This is the first gear behind a small DC motor in a toy-sized gearbox. It drives a face gear at right angles, 4:1.

Distances are from the motor's front face, along its shaft:
- Shaft 2 mm across, with a straight knurl behind a plain tip. The knurl is 2.16 mm across its crests and runs from 4.9 to 8.5 mm. The tip is at 9.5 mm; the motor's nose ends at 1.6 mm.
- Face gear: 32 teeth, module 0.5, 20 degrees, meshing between 5.6 and 6.8 mm. Its tooth roots lie 2.8 mm from the shaft's axis and its tips 1.75 mm.
- Another gear turns beyond 10.8 mm.
- The motor is slid in with this part already on it, through an opening 5.8 mm wide.
- It must stop at the right depth without a gauge, and never slip or split.
- Torque up to 1.6 mN m; speed 2,160 rpm, or twice that on a bench supply.
- 4,000 are needed a year.

A ratio of 4:1 against 32 teeth means eight teeth. So few would be badly undercut, so the profile is shifted by +0.4. The tips are cut back to a radius of 2.6 mm, which leaves 0.2 mm to the face gear's roots.

The material is moulded acetal, quiet and tough at this speed. Its weak place is the wall between the bore and the tooth roots, only 0.6 mm. A plain hub, 4.6 mm across and 1.5 mm long, therefore comes first onto the shaft: it starts the pinion straight and keeps it from splitting. The bore is 1.96 mm, and the knurl bites into it.

A cap of 0.8 mm closes the far end. The pinion is pressed on until the cap meets the shaft's tip, which sets the depth. A 1 mm vent lets the air out. The part then runs from 3.4 to 10.3 mm, clear of the motor's nose and of the next gear, and its 5.2 mm diameter passes the opening.

CAD program (FreeCAD, mm):

```python
"""Motor pinion."""

import FreeCAD as App
import Part
from FreeCAD import Vector
from math import acos, cos, pi, radians, sin, tan

LEAD_IN = 0.3  # chamfer at the mouths of bores
TIGHT = 0.04
MODULE, PRESSURE, BACKLASH = 0.5, 20, 0.05
MOTOR_PINION = (8, 0.4)
PINION_TIP_R, PINION_L, PINION_CAP, PINION_VENT, PINION_HUB_D, PINION_HUB_L = 2.6, 4.6, 0.8, 1, 4.6, 1.5
MOTOR_SHAFT_D = 2


def polar(radius, angle):
    return Vector(radius * cos(angle), radius * sin(angle), 0)


def involute(angle):
    return tan(angle) - angle


def half_tooth(gear, radius):
    """Half the angle that a tooth spans at that radius; flanks are radial under the base circle."""
    teeth, shift = gear
    alpha = radians(PRESSURE)
    thick = MODULE * (pi / 2 + 2 * shift * tan(alpha)) - BACKLASH
    return thick / (MODULE * teeth) + involute(alpha) - involute(acos(min(1, MODULE * teeth / 2 * cos(alpha) / radius)))


def spur(gear, tip):
    """Outline of an involute spur gear; the first tooth stands on +x."""
    teeth, shift = gear
    pitch_r = MODULE * teeth / 2
    root = pitch_r - MODULE * (1.25 - shift)
    foot = pitch_r * cos(radians(PRESSURE))
    edges = []
    for k in range(teeth):
        middle = 2 * pi * k / teeth
        left, right = [[polar(r, middle + side * half_tooth(gear, r)) for r in (root, foot, (foot + tip) / 2, tip)] for side in (-1, 1)]
        following = polar(root, middle + 2 * pi / teeth - half_tooth(gear, root))
        edges += [
            Part.LineSegment(left[0], left[1]).toShape(),
            Part.Arc(left[1], left[2], left[3]).toShape(),
            Part.LineSegment(left[3], right[3]).toShape(),
            Part.Arc(right[3], right[2], right[1]).toShape(),
            Part.LineSegment(right[1], right[0]).toShape(),
            Part.LineSegment(right[0], following).toShape(),
        ]
    return Part.Face(Part.Wire(edges))


def post(diameter, z0, z1):
    """Upright cylinder between two heights."""
    return Part.makeCylinder(diameter / 2, z1 - z0, Vector(0, 0, z0))


def lead_in(diameter, z):
    """Cone that chamfers the mouth, at height z, of a bore that runs up from there."""
    return Part.makeCone(diameter / 2 + LEAD_IN, diameter / 2 - LEAD_IN, 2 * LEAD_IN, Vector(0, 0, z))


def make_motor_pinion():  # z = 0 where the teeth begin; it is pressed on until its cap meets the shaft's tip
    pinion = spur(MOTOR_PINION, PINION_TIP_R).extrude(Vector(0, 0, PINION_L + PINION_CAP))
    pinion = pinion.fuse(post(PINION_HUB_D, -PINION_HUB_L, 0))  # a plain hub, which starts it straight and keeps it from splitting
    pinion = pinion.cut(post(MOTOR_SHAFT_D - TIGHT, -PINION_HUB_L, PINION_L))
    pinion = pinion.cut(post(PINION_VENT, PINION_L, PINION_L + PINION_CAP))
    pinion = pinion.cut(lead_in(MOTOR_SHAFT_D, -PINION_HUB_L))
    return pinion.removeSplitter()


result = make_motor_pinion()
Part.show(result)
```
